The rear of a light robot vacuum rolls on two small free wheels, one at each side. Design that wheel. At two per robot, 400,000 are needed a year.

- Pin: 2 mm steel, 20 mm long, fixed at both ends, its axis 9 mm above the floor.
- Wheel arch: side faces 5.0 mm from the wheel's middle at pin height, narrowing slightly upward. The roof is 10.1 mm above the pin.
- Load: 1.4 N in normal running, 3 N if one wheel carries the whole rear.
- Speed: 0.2 m/s, about 210 rpm. The robot often turns, so the wheel is also dragged sideways.
- Hard indoor floors, with dust and hair about.
- It must turn freely without lubrication and leave no marks.

The pin's height fixes the radius at 9 mm, which leaves 1.1 mm under the arch's roof. The rim is 8 mm wide, with a slight crown and rounded edges, so sideways scrubbing stays on a narrow band.

The hub is longer than the rim: 9.4 mm overall, 0.3 mm short of the arch at each side. It keeps the rim off the walls and the wheel upright on its pin. The 2.15 mm bore gives 0.15 mm of play. At 3 N over about 2 x 9.1 mm the pressure is only 0.16 MPa, so PP can run dry on steel.

A 1.2 mm web joins hub and rim, and the rim is 2 mm thick. Eighteen shallow grooves, 0.4 mm deep, form a tread. The wheel is injection moulded and parted on its middle plane. The grooves narrow towards that plane, so both halves release without slides.

The model, in FreeCAD:

```python
"""Idler. A crowned, treaded wheel that runs free on its pin. The origin is the wheel's middle, and z runs along the pin"""

import math
import FreeCAD as App
import Part
from FreeCAD import Vector

RIB_DRAFT = 0.6  # degrees
RUN = 0.15  # play of a steel shaft in a moulded bearing
LEAD_IN = 0.3
PIN_D = 2
IDLER_D = 18
IDLER_W = 8

ORIGIN, Z = Vector(0, 0, 0), Vector(0, 0, 1)


def section(*corners):
    """Half of a round piece's section, through corners (r, z)."""
    points = [Vector(u, 0, v) for u, v in corners]
    return Part.Face(Part.makePolygon(points + points[:1]))


def bore(d, z0, z1):
    """A parallel hole from its mouth at z0, which has a lead-in, to z1."""
    way, r = math.copysign(1, z1 - z0), d / 2
    shape = section((0, z0), (r + LEAD_IN, z0), (r, z0 + way * LEAD_IN), (r, z1), (0, z1))
    return shape.revolve(ORIGIN, Z, 360)


def groove_outline(z, inset):
    """The tread groove's outline at height z, with all its sides moved in by inset."""
    slope = (0.9 - 0.3) / 1.45
    u0, u1 = r - 0.45 + inset, r + 1 - inset
    v0, v1 = (0.3 + slope * (u - r + 0.45) - inset * math.hypot(1, slope) for u in (u0, u1))
    points = [Vector(u0, -v0, z), Vector(u1, -v1, z), Vector(u1, v1, z), Vector(u0, v0, z)]
    return Part.makePolygon(points + points[:1])


r, w = IDLER_D / 2, IDLER_W / 2
half = section(
    (0, 0), (r, 0), (r - 0.1, w), (r - 1.9, w), (r - 2, 0.6), (2.4, 0.6), (2.3, w + 0.7), (0, w + 0.7)
).revolve(ORIGIN, Z, 360)
rim = [e for e in half.Edges if isinstance(e.Curve, Part.Circle) and abs(e.Curve.Radius - (r - 0.1)) < 1e-4]
half = half.makeFillet(1.4, rim)
# The seam of the round faces lies in a groove, so that it splits no tread
half = half.rotated(ORIGIN, Z, 10)

groove = Part.makeLoft(
    [groove_outline(w, 0), groove_outline(0, w * math.tan(math.radians(RIB_DRAFT)))], True, True
)
half = half.cut([groove.rotated(ORIGIN, Z, 10 + 20 * i) for i in range(18)])

idler = half.fuse(half.mirror(ORIGIN, Z)).removeSplitter()
idler = idler.cut(bore(PIN_D + RUN, w + 0.7, -w - 0.7))

result = idler
Part.show(result)
```
